This part carries the roll in use on a toilet paper stand: it runs level from a fixed fitting to an end stop, and the roll's card core, 40 mm in bore and up to 115 mm wide, turns and slides on it. Measured from the fixed fitting's face, the far end of the 24 mm long stop may be no more than 180 mm away; both neighbours have 1/2-14 NPT female threads, which wedge after about 11 mm, and rims 31 mm across that must hold the roll in. A hand may press down with 20 N at the stop's far end, the air is damp, and 500 are needed a year.

Both neighbours are threaded for 1/2 inch pipe, so the simplest arm is a piece of that pipe: mild steel, 21.3 mm outside with a 2.8 mm wall. The rims then stand 4.85 mm above it, enough to stop the core, yet a small lift frees the roll.

Length follows from the widest roll. I allow 115 mm plus 20 mm of play, and 11 mm of thread at each end, which makes 157 mm. The stop then ends 159 mm from the fixed face.

The hand load gives 20 × 0.159 = 3.2 N m there. On the thread root, with a section modulus of about 287 mm³, that is 11 MPa, far below the steel's 235 MPa yield.

The pipe is sawn, then faced and threaded on a lathe. A 1.5 mm chamfer on each outer edge leads the thread in. Paint goes on after assembly, so that it also covers the thread left showing.

CAD program (OpenSCAD, mm):

```openscad
// Arm, drawn upright: z = 0 is the pipe's end that sits 11 mm inside the fixed fitting's face.

$fn = 96;

PIPE_D = 21.3;
PIPE_WALL = 2.8;
PIPE_CHAMFER = 1.5;
ARM_LENGTH = 157;

// A length of pipe along z, with a 1/2-14 NPT male thread on each end.
module make_pipe(length) {
    r = PIPE_D / 2;
    bore_r = r - PIPE_WALL;

    rotate_extrude()
        polygon([
            [bore_r, 0],
            [r - PIPE_CHAMFER, 0],
            [r, PIPE_CHAMFER],
            [r, length - PIPE_CHAMFER],
            [r - PIPE_CHAMFER, length],
            [bore_r, length]
        ]);
}

make_pipe(ARM_LENGTH);
```
